Design the shaft that carries a finger knob's torque into a toy's spring motor. Positions are along its axis, zero at the motor's middle, plus toward the knob.

- Spring hub: bore 1.48 mm, from −3.4 to 1.5, to turn with the shaft. A pocket for the spring's hook thins its wall to under 0.6 mm from −3.4 to −0.9.
- Bearings: 1.6 mm holes at −5.0 to −3.5 and 3.4 to 5.0. The drive gear turns freely on the shaft between 1.6 and 3.3, also with a 1.6 mm hole.
- Two legs slide on the shaft in 1.7 mm slots, at 5.2 to 6.4 on both sides.
- Knob: bore 1.28 mm, 5.0 mm deep, mouth at 16.2 with a 0.2 mm chamfer. It goes on last, after the shaft has passed through the bearings, and must not come off.
- Loads: 8 N mm of torque, 30 N along the axis either way.
- Indoor use after sea freight; visible between body and knob.
- 100,000 a year.

Two pieces must grip this shaft while others slide over it, and the knob end has to pass 1.6 mm holes first. That sets the shape: 1.5 mm wire, stepped down to a 1.3 mm stem from 16.2 to 21.2. Left plain, both would be only 0.02 mm larger than their bores, and a bore moulded 0.02 mm wide would have no grip at all. So each has a rolled knurl of 20 straight ridges, which bite 0.06 mm into the plastic all round. The knurl on the stem measures 1.4 mm over the ridges, from 17.0 to 20.5, and still passes the bearings. A second knurl lies under the hub, clear of the spring's pocket: 1.6 mm, from −0.7 to 1.3. The shaft is pressed into the hub from the knob's side, far end first, so these ridges never cross the pocket's thin wall.

Strength is no issue. The stem's knurl leaves a core of 1.2 mm between its grooves. Eight newton millimetres give 16 × 8 / (π × 1.2³) = 24 MPa of shear there, and 30 N gives 27 MPa of tension.

The other end stops at −7.0, which leaves 0.4 mm of full-diameter shaft beyond the far leg. Both ends have 0.2 mm lead-ins for pressing.

The wire is bolt steel 23MnB4. A header cuts it and extrudes the stem without waste, which suits 100,000 a year. It is then knurled, hardened and nickel plated against rust.

CAD program (CadQuery, mm):

```python
"""Winding shaft. Steel wire, knurled under the clutch hub and on the thinner stem under the knob. It also guides the tops of both legs."""

import math

import cadquery as cq

SHAFT_D, SHAFT_FROM, SHAFT_LEAD = 1.5, -7.0, 0.2
STEM_D = 1.3  # under the knob, so that its knurl passes the bearings
KNOB_X = 16.2
KNOB_BORE_L = 5.0
SHAFT_TO = KNOB_X + KNOB_BORE_L
SHAFT_PROFILE = [(SHAFT_D / 2 - SHAFT_LEAD, SHAFT_FROM), (SHAFT_D / 2, SHAFT_FROM + SHAFT_LEAD), (SHAFT_D / 2, KNOB_X), (STEM_D / 2, KNOB_X + SHAFT_LEAD),
                 (STEM_D / 2, SHAFT_TO - SHAFT_LEAD), (STEM_D / 2 - SHAFT_LEAD, SHAFT_TO)]
KNURL_RIDGES, KNURL_HIGH = 20, 0.05  # rolled: the ridges rise as far above the wire as the grooves sink into it
KNURLS = [(SHAFT_D, -0.7, 1.3), (STEM_D, 17.0, 20.5)]  # wire, from, to: in the hub's full wall, and in the knob


def turned(profile):
    """A body of revolution about z through the (radius, z) corners of its outside."""
    return (
        cq.Workplane("XZ")
        .polyline([(0, profile[0][1]), *profile, (0, profile[-1][1])])
        .close()
        .revolve(360, (0, 0, 0), (0, 1, 0))
    )


def knurl_corner(d, k):
    radius = d / 2 + (-1) ** k * KNURL_HIGH
    angle = math.pi * k / KNURL_RIDGES
    return radius * math.cos(angle), radius * math.sin(angle)


result = turned(SHAFT_PROFILE)
for d, low, high in KNURLS:
    # The plain stretch makes way for a ridged one
    plane = cq.Workplane("XY", origin=(0, 0, low))
    plain = plane.circle(d / 2 + KNURL_HIGH).extrude(high - low)
    ridged = plane.polyline([knurl_corner(d, k) for k in range(2 * KNURL_RIDGES)]).close().extrude(high - low)
    result = result.cut(plain).union(ridged)
```
